Behind a conveyor's last leg runs a low brace belonging to a storage rack, and its free end needs holding. The part reaches out to it from the rear face of the leg, a 50 mm square tube with a 2 mm wall. From that face, the brace's axis is 465 mm away; the brace is 40 mm square, runs parallel to the conveyor, and has its underside 240 mm above the floor. Someone may step on the brace's end with 1,000 N, and the brace's other support should not be relied on. The stand is wiped down regularly. One is used per machine, 240 a year.

I treat it as a cantilever: 1,000 N at 465 mm gives 465 N m at the leg. A 40 x 40 x 2 mm tube in 304 has a section modulus of about 3,470 mm³ with its rounded corners. It starts on a 6 mm plate, 459 mm from the brace's axis, and so carries 132 MPa, below its yield of about 200 MPa.

The leg's 2 mm wall is weaker. By the usual formula for welded square tubes, its face yields under a 40 mm tube at about 200 x 2² x 40 x 9.1 = 291,000 N mm, or 290 N m, so a tube welded straight to it would fall some 175 N m short. A 304 plate 50 mm wide, 100 mm high and 6 mm thick therefore sits between leg and tube, centred on the tube and welded all round to both. It is as wide as the leg and passes the load into the leg's side walls. By the same formula, its 6 mm face yields at nine times as much, about 2,600 N m.

The tube lies directly under the brace, with its top at 240 mm. The load then rests on a flat face, and the weld only has to hold the two together. Its 40 mm width leaves 5 mm on each side of the plate's face for the weld.

The tube is sawn square to 479 mm and makes 485 mm with the plate, which brings its end flush with the brace's outer side and leaves nothing sticking out to catch a foot. The outer end stays open and accepts a standard plug for 40 x 2 tube.

The model, in OpenSCAD:

```openscad
// Tail tie. y runs from the leg's rear face toward the brace; z = 0 is the tube's axis, 220 mm above the floor.

$fn = 96;

TUBE_R = 4;  // corner radius of box tube
DEPTH = 1900;
TUBE = 80;
LIGHT_WALL = 2;
REAR_Y = DEPTH - TUBE / 2;
CONV_Y = 1125;
LEG = 50;
BRACE = 40;
PLATE = 6;  // thickness of the plate on the leg
PLATE_H = 100;  // height of the plate on the leg
LEG_Y = 245;
RACK_Y = REAR_Y;

length = RACK_Y + BRACE / 2 - CONV_Y - LEG_Y - LEG / 2;
size = BRACE;

module rounded_square(w, r) {
    offset(r = r)
        square(w - 2 * r, center = true);
}

// Square box tube from the origin along y.
module tube(length, w, wall) {
    rotate([-90, 0, 0])
        linear_extrude(length)
            difference() {
                rounded_square(w, TUBE_R);
                rounded_square(w - 2 * wall, TUBE_R - wall);
            }
}

union() {
    tube(length, size, LIGHT_WALL);
    translate([-LEG / 2, 0, -PLATE_H / 2])
        cube([LEG, PLATE, PLATE_H]);  // the tube is sawn to start on its outer face
}
```
